- The body of a roller that brushes dust off solar modules, turning at 120 rpm.
- It lies between two end plates 2,350 mm apart. The glass to be swept can start 27.5 mm from either plate.
- A bought coil of bristles, 60 mm inside diameter and 1.8 kg, is wound on it over its full length.
- Plugs of 56.7 mm diameter carry it. Their cross screws, M6, lie 69 mm from the lower plate and 132 mm from the upper one, on the same side.
- Universal joints in rubber boots, 44 mm across, lie outside the plugs, from 26 to 60 mm from each plate. They tilt up to 3 degrees.
- Torque: 6 N m at peak.
- Outdoors; one per robot, 1,000 a year.

Bristles must start before the glass does, so the core runs from 25 mm off one plate to 25 mm off the other: 2,300 mm. It therefore reaches over the joints, and a hollow core is needed. The coil fixes 60 mm outside; a 1.5 mm wall leaves a 57 mm bore, with 6.5 mm round the boots.

Stock 6063-T6 tube does this with one saw cut at each end. Core and coil weigh about 3.5 kg, and the tube sags some 0.7 mm between its ends, little beside the bristles' bend. Torsion is below 1 MPa.

Each end has one 6.6 mm hole through one wall only, 44 mm from the lower end and 107 mm from the upper. Bare 6063 stands the weather.

CAD program (CadQuery, mm):

```python
"""Brush core. The origin is the middle of its axis, midway between the end plates; z runs toward the lower plate, and both holes face +x."""

import cadquery as cq

SPAN = 2350  # between the end plates
CLEAR = {3: 3.4, 4: 4.5, 5: 5.5, 6: 6.6, 8: 9}
STUB_NECK = 9
YOKE_L = 34
YOKE_HOLE = 26
JOINT_Z = STUB_NECK + YOKE_L
PLUG_SCREW_Z = JOINT_Z + YOKE_HOLE
GUIDE_SHIFT = 63
CORE_SCREWS_Z = (PLUG_SCREW_Z, PLUG_SCREW_Z + GUIDE_SHIFT)  # lower end, upper end
CORE_D = 60
CORE_WALL = 1.5
CORE_FROM = 25  # the core reaches over its joints; the glass begins 27.5 from the upper plate
CORE_L = SPAN - 2 * CORE_FROM
CORE_HOLES = [SPAN / 2 - CORE_SCREWS_Z[0], CORE_SCREWS_Z[1] - SPAN / 2]  # from its middle toward the lower end

drills = (
    cq.Workplane("YZ")
    .pushPoints([(0, z) for z in CORE_HOLES])
    .circle(CLEAR[6] / 2)
    .extrude(CORE_D)
)

core = (
    cq.Workplane("XY", origin=(0, 0, -CORE_L / 2))
    .circle(CORE_D / 2)
    .circle(CORE_D / 2 - CORE_WALL)
    .extrude(CORE_L)
    .cut(drills)
)

result = core
```
